The actuator of a vacuum slit valve has a greased linkage, open above and below. Each opening needs a lid that keeps grease in and dust and fingers out. One design must serve both sides.

Measure from the middle of the lid's seat in the housing:
- The seat is a flat recess, 203.4 mm long and 148.4 mm wide, with 3.5 mm corner radii.
- M3 threads stand 68 mm to either side, one pair 96.5 mm to the rear and one pair 79.5 mm to the front.
- Screw heads inside the housing come up to 0.35 mm below the seat.
- A chamber wall may stand 8 mm outside the seat.

There is ordinary air on both sides, at 10 to 60 °C, and no pressure to hold. The upper lid comes off at every seal change, when the linkage is greased. The valve has a mass limit, so keep both light. Yearly need: 600.

With screw heads only 0.35 mm below the seat, nothing may hang from the underside, neither rib nor folded edge. A flat sheet does the job, since there is no pressure to hold.

I laser cut it from 5052-H32 aluminium and anodise it. It weighs 203 x 148 x 2 mm x 0.0027 g/mm³ = 0.16 kg; steel of that thickness would weigh nearly three times as much.

The screws set the thickness. A countersunk M3 head is 1.86 mm deep, so 2 mm of sheet takes it whole. In 1.5 mm sheet the cone would strike the edge of the thread below before it held the lid down.

The outline is 203 x 148 mm, which leaves 0.2 mm all round, so the lid drops into its recess and lifts out again without jamming. Four countersunk holes match the threads. They lie evenly about the centre line, so the same lid fits above and below.

The model, in OpenSCAD:

```openscad
// Cover. It rests on its seat at z = 0, with its outer face up and its front toward +x.
// The middle of the seat is at x = -131.5, y = 0.

$fn = 96;
eps = 0.01;

SIDES = [1, -1];
COVER_X = [-233, -30];
COVER_W = 148;
COVER_T = 2;
COVER_R = 3.5;
COVER_HOLES = [for (x = [-228, -52], s = SIDES) [x, s * 68]];
COVER_SINK = [4, 6.72];  // diameters of the hole and its countersink

// A rectangle that lies evenly about y = 0, with rounded corners.
module band(x0, x1, length, r) {
    offset(r = r)
        offset(delta = -r)
            translate([x0, -length / 2])
                square([x1 - x0, length]);
}

// A through hole with a 90 degree countersink, down from z = 0.
module countersink_hole(d, sink_d, depth) {
    r = d / 2;
    sink_r = sink_d / 2;
    rotate_extrude()
        polygon([
            [0, -depth - eps],
            [r, -depth - eps],
            [r, r - sink_r],
            [sink_r + eps, eps],
            [0, eps]
        ]);
}

module cover() {
    difference() {
        linear_extrude(COVER_T)
            band(COVER_X[0], COVER_X[1], COVER_W, COVER_R);
        for (p = COVER_HOLES)
            translate([p[0], p[1], COVER_T])
                countersink_hole(COVER_SINK[0], COVER_SINK[1], COVER_T);
    }
}

cover();
```
